- Solid core of the toes in a prosthetic foot's soft cover; the cover's skin is cured round it afterwards. 1,500 a year.
- Datum: leg axis x = 0, toes toward −x, inner side −y, ground z = 0.
- Finished skin, before the toes are parted and rounded (x: inner y, outer y, sole z, crown z): −156: −35, 43, 0.5, 21; −136: −37, 41.5, 0, 25; −117: −39, 42, 0, 32; −98: −39.5, 41.5, 1, 43. Toes' tips, from the great toe outward: (−179, −18.5), (−171, 3), (−163.5, 16), (−151.5, 27.5), (−137, 36.5).
- Notches between toes at (−165, −4), (−159, 10), (−147.5, 22.5), (−134, 32.5).
- It receives a spring's tip: end x = −152, underside z = 9, 2.2 mm thick at the end, half width 14.5 there and 28 at x = −125, before these corners are rounded to radii of 13 and 40 mm. A pad under it reaches back to x = −97, is 49 mm wide, has its flat underside at z = 5.5 and stands 1.5 mm proud of the spring's tip. Behind x = −126 the cover is hollow.
- Push-off: 1,230 N at 20° to the leg, centred at x = −145. The spring must slide in from behind.

The block must fill the larger toes, hold the spring's tip and disappear inside the skin. It is cast from the cover's own polyurethane rubber, so that the two fuse.

- **Outside:** it follows the finished skin, 2 mm inside it at the sole and 2.5 mm at the top. That leaves the later skin a thin layer to cure above and below the block; it is thicker at the toes' tips and forms the little toe alone.
- **Plan:** it steps back behind the notches, about 3.5 mm at the first two, so the notches between the toes are moulded in skin alone.
- **Pocket:** it opens toward the heel and leaves 0.3 mm round the pad and above the spring, enough to slide in without letting the toe wander. A slide in the mould forms it.
- **Floor:** its top is at z = 5.5. It runs back 1.3 mm past the pad's end, so that the whole pad rests on one piece and no joint lies under its edge.

The model, in build123d:

```python
"""Toe block.

The keel is the spring whose tip the block receives, and the shell is the foot's cover. The keel's side view is drawn whole:
at the ankle it is clamped between an adapter and a backing plate, and at JOINT a second spring, the heel leaf, is bolted under it.
"""

import functools
import math
from bisect import bisect
from build123d import *

TOE_X, HEEL_X, HEEL_HEIGHT = -179, 61, 10
SKIN = [  # x, inner edge, outer edge, sole, seam, crown, y of the crown, fullness, lean of the inner and of the outer wall
    (TOE_X, -31, 45, 1, 8, 20, -18, 2.6, 0, 0),
    (-156, -35, 43, 0.5, 9, 21, -19, 2.6, 0, 0),
    (-136, -37, 41.5, 0, 10.5, 25, -18, 2.5, 0, 0),
    (-117, -39, 42, 0, 12, 32, -15, 2.2, 0, 0),
    (-98, -39.5, 41.5, 1, 14, 43, -10, 2.1, 1, 5),
    (-78, -37, 38.5, 3, 18, 58, -4, 2, 1, 10),
    (-58, -33.5, 36.5, 6, 24, 76.5, 1, 2, -1.5, 8),
    (-39, -32, 35.5, 8.5, 27, 90, 0, 2.7, -3.5, 5),
    (-15, -32.5, 34, HEEL_HEIGHT, 27.5, 98, 0, 3.6, -5, 2.5),
    (10, -34, 32, HEEL_HEIGHT, 27, 98, 0, 3.6, 1.5, 4.5),
    (35, -35, 31, HEEL_HEIGHT, 27, 98, 0, 3.1, 11, 7),
    (HEEL_X, -36, 31, HEEL_HEIGHT, 27, 98, 0, 2.2, 16.5, 10),
]
SOLE_FULLNESS = 3.3
LEAN_HEIGHT = 50  # the walls take their lean over this height above the seam
HEEL_ROUND, HEEL_FLARE, FLARE_Z = 36, 11, 50  # the heel's rounding in plan; the back flares out toward the rim
SEAM = 0.3  # the mould's parting leaves a land this high all round, and behind the toes a ridge this wide
TOES = [  # tip x, tip y, rounding of the tip, knuckle's rise, knuckle behind the tip
    (TOE_X, -18.5, 16, 0.9, 28), (-171, 3, 11, 0.9, 24), (-163.5, 16, 10, 0.9, 24), (-151.5, 27.5, 9, 0.7, 20), (-137, 36.5, 10, 0, 18)]
GROOVES = [  # between the toes: x and y of the notch, x and y where it fades out, depth
    (-165, -4, -116, -10, 3.6), (-159, 10, -104, 11, 3.4), (-147.5, 22.5, -104, 24, 3), (-134, 32.5, -102, 35, 2.2)]
TOE_DROOP, DROOP_LENGTH = 0.42, 35
RIB_POINTS = [10, 8, 5, 6, 5, 6, 5, 6, 4, 9]  # points of a loft rib on each half of each toe
BALL_T = 5.5
SOLE_GROOVE = 10  # under the foot the toes' grooves fade out within this length
ROOM_X = -126
COVER = 2
TOP_COVER = 2.5
TOE_BLOCK = [  # x, y, corner radius: its plan runs inside the notches between the toes
    (ROOM_X, 31.5, 0), (-146, 21, 5), (-155.5, 17, 3), (-155.5, 7.5, 1), (-161.5, 6, 3), (-161.5, -7, 1), (-172, -10, 5), (-172, -26, 5), (-157, -32, 20), (ROOM_X, -34, 0)]
FLOOR_MARGIN = 1
SHELL_PLAY = 0.3  # round the pad and above the keel
ADAPTER_BACK_R = 23
TONGUE_SLOPE = 20
TONGUE_T = 11
HOLE_X = -34.5
HOLE_Z = 60
KEEL_Z, KEEL_SLOPE = 57, 22.5
SEAT_R, SEAT_UNDER_R = 50, 70  # where the level seat turns into the slope
KEEL_SEAT_T, KEEL_ROOT_T, KEEL_JOINT_T, KEEL_TOE_T = 10, 5.8, 4.2, 2.2  # in the clamp, ahead of it, at the heel bolts and at the tip
ROOT_TAPER, TAPER_R, TOE_TAPER = 2, 200, 1.4  # the keel thins at these angles from its root to the bolts, and from the ball to its tip
TAIL_X, TAIL_R, TAIL_CURL, TAIL_HALF = 46, 45, 25, 13  # the keel runs on behind the adapter, where its face curls down
KEEL_TIP_X, BALL_Z, BALL_R, BALL_TOP_R = -152, 9, 70, 54  # the keel lies level on the toe pad
JOINT_X = -82
KEEL_PLAN = [(TAIL_X, TAIL_HALF, 5), (14, 21.5, 60), (-10, 22, 80), (-45, 27, 100), (-125, 28, 40), (KEEL_TIP_X, 14.5, 13)]  # x, half width, corner radius
PAD_END_X, PAD_HALF, PAD_R = -97, 24.5, 10  # 70 Shore A; a sole under the whole forefoot
PAD_LIP = 1.5


def sin(degrees):
    return math.sin(math.radians(degrees))


def cos(degrees):
    return math.cos(math.radians(degrees))


def tan(degrees):
    return math.tan(math.radians(degrees))


def sloped(x, z, degrees):
    """A plane through (x, 0, z) that rises toward the heel."""
    return Plane((x, 0, z), x_dir=(cos(degrees), 0, sin(degrees)), z_dir=(-sin(degrees), 0, cos(degrees)))


FLOOR = sloped(HOLE_X, HOLE_Z, TONGUE_SLOPE)  # a slope on the adapter's top, from which its seat is measured
SEAT = FLOOR.offset(-TONGUE_T)  # the adapter's seat curves down to this slope
SEAT_KNEE_X = SEAT.origin.X + (KEEL_Z - SEAT.origin.Z) / tan(TONGUE_SLOPE)
SEAT_BEND_X = SEAT_KNEE_X + SEAT_R * tan(TONGUE_SLOPE / 2)  # where adapter and keel leave the level
SEAT_UNDER_Z, SHANK_SLOPE = KEEL_Z - KEEL_SEAT_T, KEEL_SLOPE + ROOT_TAPER
SHANK = sloped(SEAT_BEND_X - SEAT_R * tan(SHANK_SLOPE / 2), KEEL_Z, SHANK_SLOPE)  # the keel's upper face ahead of the seat
ROOT = SHANK.from_local_coords((-SEAT_R * tan(SHANK_SLOPE / 2), 0, -KEEL_ROOT_T))  # its underside runs straight from here to the ball
JOINT = sloped(JOINT_X, ROOT.Z + (JOINT_X - ROOT.X) * tan(KEEL_SLOPE), KEEL_SLOPE)


def mix(a, b, t):
    return a + (b - a) * t


def ease(t):
    t = min(max(t, 0), 1)
    return t * t * (3 - 2 * t)


def row_at(rows, x):
    """The row at x, on fair curves through the given rows."""
    k = min(max(bisect([r[0] for r in rows], x) - 1, 0), len(rows) - 2)
    before, a, b, after = rows[max(k - 1, 0)], rows[k], rows[k + 1], rows[min(k + 2, len(rows) - 1)]
    step = b[0] - a[0]
    t = (x - a[0]) / step
    return [mix(p, q, t * t * (3 - 2 * t)) + step * t * (1 - t) * ((1 - t) * (q - o) / (b[0] - before[0]) - t * (r - p) / (after[0] - a[0]))
            for o, p, q, r in zip(before[1:], a[1:], b[1:], after[1:])]


def oval(turn, fullness):
    """A point of the unit oval: fullness 2 is a circle, 6 nearly a square."""
    c, s = math.cos(turn), math.sin(turn)
    size = (abs(c) ** fullness + abs(s) ** fullness) ** (1 / fullness)
    return c / size, s / size


def sole_depth(across):
    """How much of its depth the sole has, from the inner edge (-1) to the outer (1)."""
    return max(1 - abs(across) ** SOLE_FULLNESS, 0) ** 0.45


def skin_points(station, lane, part):
    """A point of the upper and one of the sole. Lanes are the halves of the toes, carried on to the heel; part runs 0 to 1 across one."""
    toe = lane // 2
    tip_x, tip_y, rounding, knuckle, knuckle_at = TOES[toe]
    groove = GROOVES[(lane - 1) // 2] if 0 < lane < len(RIB_POINTS) - 1 else None
    off = part if lane % 2 else 1 - part  # 0 on the toe's ridge, 1 in the groove or on the seam

    # where this line of the loft ends at the toes
    if groove:
        off = math.sin(1.15 * off) / math.sin(1.15)
        flank = (1 - math.sqrt(1 - 0.9 * off ** 2)) / (1 - math.sqrt(0.1))
        end = mix(tip_x, groove[0], flank ** (0.8 + (groove[0] - tip_x) / 40))
        rounds, droops = mix(rounding, 5, off ** 2), mix(tip_x, groove[0] - 8, ease(off))
    else:
        wide = oval(off * math.pi / 2, SKIN[0][7])[1]
        rounds = rounding * math.sqrt(1 - wide ** 2 / 2)
        end, droops = tip_x + rounding - rounds, tip_x
    x = station + (end - TOE_X) * max(1 - (station - TOE_X) / 125, 0) ** 2

    # the plain section there
    inner, outer, sole, seam, crown, ridge, fullness, lean_in, lean_out = row_at(SKIN, x)

    def turn_at(y):
        c = min((y - ridge) / (outer - ridge if y > ridge else ridge - inner), 0.98)
        return math.atan2((1 - abs(c) ** fullness) ** (1 / fullness), -c)

    def groove_y(g):
        return mix(g[1], g[3], ease((x - g[0]) / (g[2] - g[0])))

    middle = tip_y + (sum(groove_y(g) - g[1] for g in GROOVES[toe - 1:toe + 1]) / 2 if toe else 0)
    turn = turn_at(mix(middle, groove_y(groove), off)) if groove else mix(turn_at(middle), math.pi * (lane > 0), off)
    even = math.pi * (sum(RIB_POINTS[:lane]) + part * RIB_POINTS[lane]) / sum(RIB_POINTS)
    side, rise = oval(math.pi - mix(turn, even, ease((station + 135) / 85)), fullness)
    half, lean = (outer - ridge, lean_out) if side > 0 else (ridge - inner, lean_in)
    high = (crown - seam) * rise
    deep = (seam - sole) * sole_depth((2 * (ridge + side * half) - inner - outer) / (outer - inner))

    # knuckles, grooves and the droop of the toes
    high += knuckle * math.exp(-((x - tip_x - knuckle_at) / 6) ** 2) * (1 - off ** 2) ** 2
    if groove:
        faded = ease((x - groove[0]) / (groove[2] - groove[0])) ** 1.6
        sunk = (1 - faded) * mix(flank, math.sin(off * math.pi / 2) ** 2, 0.1 + 0.9 * faded)
        high, deep = high - groove[4] * sunk, deep * (1 - 0.3 * sunk * (1 - ease((x - groove[0]) / SOLE_GROOVE)))
    high *= 1 - TOE_DROOP * max(1 - (x - droops) / DROOP_LENGTH, 0) ** 2

    # both ends are rounded off onto the seam
    into_toe, into_heel = max(1 - (x - end) / rounds, 0), max(1 - (HEEL_X - x) / HEEL_ROUND, 0)
    full = math.sqrt(max(1 - into_toe ** 2 - into_heel ** 2, 0))
    pinch = 0
    if into_toe and not groove:
        pinch = mix(0.5, off * (1.7 - 1.2 * off - 0.3 * full), ease(2 * into_toe))
        x = tip_x + rounding * (1 - into_toe * math.sqrt(1 - (1 - pinch) * wide ** 2))
    if into_heel:
        pinch = 0.5 + 0.3 * (rise - full)
        x = HEEL_X - HEEL_ROUND * (1 - into_heel * math.sqrt(1 - (1 - pinch) * side ** 2))
    points = []
    for z, proud in ((seam + SEAM / 2 + high * full, 0), (seam - SEAM / 2 - deep * full, SEAM * ease((station - TOE_X) / DROOP_LENGTH))):
        y = ridge + side * (half + proud - lean * ease((z - seam) / LEAN_HEIGHT)) * math.sqrt(1 - pinch * into_heel ** 2)
        y = middle + (y - middle) * math.sqrt(1 - pinch * into_toe ** 2)
        points.append(Vector(x + HEEL_FLARE * ease((z - FLARE_Z) / LEAN_HEIGHT) * ease(x / HEEL_X), y, z))
    return points


@functools.cache
def skin_faces():
    """The upper and the sole, each lofted through ribs from the toes to the heel."""
    nose = 24
    stations = [TOE_X + nose * (1 - cos(90 * k / 12)) for k in range(12)]
    stations += [mix(TOE_X + nose, HEEL_X - HEEL_ROUND, (k / 28) ** 1.2) for k in range(29)]
    stations += [HEEL_X - HEEL_ROUND * (1 - sin(90 * k / 14)) for k in range(1, 15)]
    across = [(lane, k / count) for lane, count in enumerate(RIB_POINTS) for k in range(count)] + [(len(RIB_POINTS) - 1, 1)]
    ribs = [[skin_points(station, *place) for place in across] for station in stations]
    return [Shell.make_loft([Wire([Edge.make_spline([p[half] for p in rib], parameters=list(range(len(across))))]) for rib in ribs]).face()
            for half in (0, 1)]


def seam_faces(upper, lower):
    """The ruled faces between two faces whose edges run side by side."""
    return [Face.make_surface_from_curves(a, min(lower.edges(), key=lambda b: (b @ 0.5 - a @ 0.5).length)) for a in upper.edges()]


def closed(faces):
    solid = Solid(Shell(faces))
    return solid if solid.volume > 0 else solid.fix()


@functools.cache
def skin():
    upper, sole = skin_faces()
    return closed([upper, sole, *seam_faces(upper, sole)])


def toe_pocket():
    """The room for the keel's tips and their pad."""
    with BuildPart() as pocket:
        with BuildSketch():
            add(plan(KEEL_PLAN))
            offset(amount=PAD_LIP + SHELL_PLAY)
            with Locations((PAD_END_X, 0)):
                Rectangle(300, 100, align=(Align.MIN, Align.CENTER), mode=Mode.SUBTRACT)
        extrude(amount=KEEL_Z)
        add(below(keel_under()).moved(Pos(Z=-SHELL_PLAY)), mode=Mode.SUBTRACT)
        with BuildSketch(Plane.XY.offset(BALL_T)):
            add(pad_plan())
            offset(amount=SHELL_PLAY)
        extrude(amount=KEEL_Z)
        add(below(keel_top()).moved(Pos(Z=SHELL_PLAY)), mode=Mode.INTERSECT)
    return pocket.part


@functools.cache
def toe_filling():
    """What the toe block takes up in the shell, with its pocket: it follows the skin above and below."""
    with BuildPart() as filling:
        with BuildSketch():
            add(Face(fair([(ROOM_X, 0, 0), *TOE_BLOCK, (ROOM_X, 0, 0)])).clean())
        extrude(amount=KEEL_Z, dir=(0, 0, 1))
        with BuildSketch():
            add(pad_plan())
            offset(amount=SHELL_PLAY + FLOOR_MARGIN)
            with Locations((ROOM_X, 0)):
                Rectangle(100, 100, align=(Align.MAX, Align.CENTER), mode=Mode.SUBTRACT)
        extrude(amount=BALL_T)
        for rise in (COVER, -TOP_COVER):
            add(skin().moved(Pos(Z=rise)), mode=Mode.INTERSECT)
    return filling.part


def meet(a, slope_a, b, slope_b):
    """Where two lines of the side view cross, each given by a point (x, z) and its slope in degrees."""
    x = (b[1] - a[1] + a[0] * tan(slope_a) - b[0] * tan(slope_b)) / (tan(slope_a) - tan(slope_b))
    return x, a[1] + (x - a[0]) * tan(slope_a)


def on(plane, along=0, up=0):
    point = plane.from_local_coords((along, 0, up))
    return point.X, point.Z


def fair(corners):
    """Straights from corner to corner, each (u, v, radius), joined by arcs."""
    points, edges = [Vector(*c[:2]) for c in corners], []
    last = points[0]
    for before, corner, after, (_, _, radius) in zip(points, points[1:], points[2:], corners[1:]):
        way_in, way_out = (corner - before).normalized(), (after - corner).normalized()
        reach = radius * tan(way_in.get_angle(way_out) / 2)
        assert (corner - way_in * reach - last).dot(way_in) > 0, corner
        edges.append(Edge.make_line(last, corner - way_in * reach))
        last = corner + way_out * reach
        if radius:
            edges.append(Edge.make_tangent_arc(corner - way_in * reach, way_in, last))
    return Wire([*edges, Edge.make_line(last, points[-1])])


def side_line(corners):
    """A line of the side view from toe to heel, run on past its ends."""
    ends = [tuple(Vector(*a[:2]) + (Vector(*a[:2]) - Vector(*b[:2])).normalized() * 30)[:2] for a, b in (corners[:2], corners[:-3:-1])]
    return Plane.XZ * fair([(*ends[0], 0), *corners[1:-1], (*ends[1], 0)])


def below(line, half=50):
    """All that lies under a line of the side view."""
    a, b = line @ 0, line @ 1
    rest = Wire.make_polygon([b, (b.X, 0, -40), (a.X, 0, -40), a], close=False)
    return Solid.extrude(Pos(Y=-half) * Face(Wire([*line.edges(), *rest.edges()])), (0, 2 * half, 0))


def plan(corners):
    """A symmetric outline from the corners of one side."""
    start = (corners[0][0], 0, 0)
    return Face(fair([start, *corners, *((x, -y, r) for x, y, r in corners[::-1]), start])).clean()


def keel_top():
    """It thickens from the tip to the ball, and again from behind the heel bolts to the seat."""
    toe, joint, curl_x = (KEEL_TIP_X, BALL_Z + KEEL_TOE_T), on(JOINT, 0, KEEL_JOINT_T), ADAPTER_BACK_R + TAIL_R * tan(TAIL_CURL / 2)
    return side_line([(*toe, 0), (*meet(toe, TOE_TAPER, joint, KEEL_SLOPE), BALL_TOP_R), (*meet(joint, KEEL_SLOPE, on(SHANK), SHANK_SLOPE), TAPER_R),
                      (*on(SHANK), SEAT_R), (curl_x, KEEL_Z, TAIL_R), (curl_x + 10, KEEL_Z - 10 * tan(TAIL_CURL), 0)])


def keel_under():
    """Level on the pad, straight along the heel leaf, and level again on the backing plate."""
    return side_line([(KEEL_TIP_X, BALL_Z, 0), (*meet((0, BALL_Z), 0, on(JOINT), KEEL_SLOPE), BALL_R),
                      (*meet(on(JOINT), KEEL_SLOPE, (0, SEAT_UNDER_Z), 0), SEAT_UNDER_R), (TAIL_X, SEAT_UNDER_Z, 0)])


def pad_plan():
    with BuildSketch() as outline:
        add(plan(KEEL_PLAN))
        offset(amount=PAD_LIP)
        with Locations((PAD_END_X, 0)):
            RectangleRounded(100, 2 * PAD_HALF, PAD_R, align=(Align.MAX, Align.CENTER), mode=Mode.INTERSECT)
    return outline.sketch


with BuildPart() as block:
    add(toe_filling())
    add(toe_pocket(), mode=Mode.SUBTRACT)

result = block.part
```
